We need a metallic green badge for the centre of a black server bezel, 100,000 a year.

It is glued to a flat pad of 59.5 x 15.5 mm on the moulded grille. Measured from the pad's centre, the grille has two 2.4 mm holes at 28 mm left and right, through its 2.5 mm wall, to locate the badge. An air opening of 50 x 7 mm runs through the middle of the pad and must stay clear.

Raised faces begin 30.5 mm either side of the centre and stand 3 mm above the pad; the badge should not stand higher than they do. Windows start 14.8 mm above and below the centre.

It carries no load beyond handling and sits indoors in moving air.

With an air opening behind its middle, the badge becomes a frame: 60 x 16 mm outside, 50 x 7 mm inside. It covers the pad's edge by 0.25 mm all round and leaves 0.5 mm to the raised faces at each end.

ABS is moulded in two halves parted at the back, then metallised and lacquered green with the glue face masked. ABS moulds cleanly and takes both coats well, and there is no load to ask for more.

The frame is 2.5 mm thick, so it stays 0.5 mm below the faces beside it. Its sides have 2 degrees of draft, and a 0.6 mm bevel runs round the front edges.

Two pegs, 2 mm in diameter and 3 mm long, stand on the back at 28 mm from the centre. They have 0.2 mm clearance all round in their holes and keep the badge straight while the glue sets.

CAD program (CadQuery, mm):

```python
"""Badge."""

import cadquery as cq

DRAFT = 2
VENT_R = 0.8
BADGE, BADGE_OPENING, BADGE_T, BADGE_BEVEL = (60, 16), (50, 7), 2.5, 0.6
PEG_D = 2
PEG_L = 3
BADGE_PEG_X = 28

outline = cq.Sketch().rect(*BADGE).vertices().fillet(VENT_R)
opening = cq.Sketch().rect(*BADGE_OPENING).vertices().fillet(VENT_R / 2)

badge = (
    cq.Workplane("XY")
    .placeSketch(outline)
    .extrude(BADGE_T, taper=DRAFT)
    .cut(cq.Workplane("XY").placeSketch(opening).extrude(BADGE_T, taper=-DRAFT))
    .faces(">Z")
    .edges()
    .chamfer(BADGE_BEVEL)
)
pegs = (
    cq.Workplane("XY")
    .rarray(2 * BADGE_PEG_X, 1, 2, 1)
    .circle(PEG_D / 2)
    .extrude(-PEG_L)
)

result = badge.union(pegs)
```
